- People on a walkway read a valve's position from a coloured drum under a clear dome. This part stands still between the two and shows only the colour that applies.
- Datum: shaft axis and the flat cover face under the dome; x along the pipe.
- Drum: turns 90 degrees; a half ball of radius 18.3 mm centred 15 mm above the face, on a skirt that widens to radius 18.8 mm at the foot. Its colours change every quarter turn, and the right one faces front and rear, across the pipe.
- Dome: inside radius 20.8 mm about the same centre, widening to 21.3 mm at the foot.
- Cover: two holes, 3 mm across and 1.8 mm deep, at x ±20.4 mm.
- No load; outdoors, but dry under the dome.
- 5,000 are needed each year.

Only 2.5 mm lies between drum and dome, so the mask is a thin shell that follows both. It is 1.5 mm thick at the crown, 0.7 mm clear of the turning drum and 0.3 mm clear of the dome. It carries no load and stays dry, so moulded ABS is enough.

Two windows face front and rear. Each is about 66 degrees wide at the skirt and stays within a quarter turn all the way up, so the drum's other colour is hidden at the ends of travel. They start 5 mm above the foot, which leaves a closed ring there, and a strip about 11 mm wide joins the sides over the top.

The windows are cut straight upward and widen by 1 degree, so the mould opens without slides. The inside has 3 degrees of draft to free the core.

Two keys, 1.5 mm deep, enter the cover's holes and keep the windows facing the right way. The dome leaves only 0.3 mm of lift, so they cannot come out.

CAD program (CadQuery, mm):

```python
"""Indicator mask."""

from math import cos, radians, sin, tan
import cadquery as cq

DOME_R = 23
DOME_C = 15
DOME_RIM = 6
MASK_KEY_R = 20.4


def polar(r, a):
    return r * cos(a), r * sin(a)


MASK_KEYS, MASK_KEY = [(-MASK_KEY_R, 0), (MASK_KEY_R, 0)], (1.1, 2.5, 1.5)


def bell(r, angle=2):
    """A half ball on a drafted skirt."""
    a = radians(angle)
    x, y = polar(r, a)
    mid_x, mid_y = polar(r, (a + radians(90)) / 2)
    edge = (x, DOME_C + y)
    return (
        cq.Workplane("XZ")
        .moveTo(0, 0)
        .lineTo(edge[0] + edge[1] * tan(a), 0)
        .lineTo(*edge)
        .threePointArc((mid_x, DOME_C + mid_y), (0, DOME_C + r))
        .close()
        .revolve(360, (0, 0, 0), (0, 1, 0))
    )


MASK_R = 20.5
MASK_IN = 19
MASK_DRAFT = 3

# a window to the front and one to the rear
outline = (
    cq.Sketch()
    .polygon([(-5, 6), (5, 6), (15, 24), (-15, 24), (-5, 6)])
    .vertices("<Y")
    .fillet(3)
)
window = (
    cq.Workplane("XY", origin=(0, 0, DOME_RIM - 1))
    .placeSketch(outline)
    .extrude(2 * DOME_R, taper=-1)
)

keys = (
    cq.Workplane("XY")
    .pushPoints(MASK_KEYS)
    .rect(MASK_KEY[0], MASK_KEY[1])
    .extrude(-MASK_KEY[2])
)

result = (
    bell(MASK_R)
    .cut(bell(MASK_IN, MASK_DRAFT))
    .cut(window)
    .cut(window.mirror("XZ"))
    .union(keys)
)
```
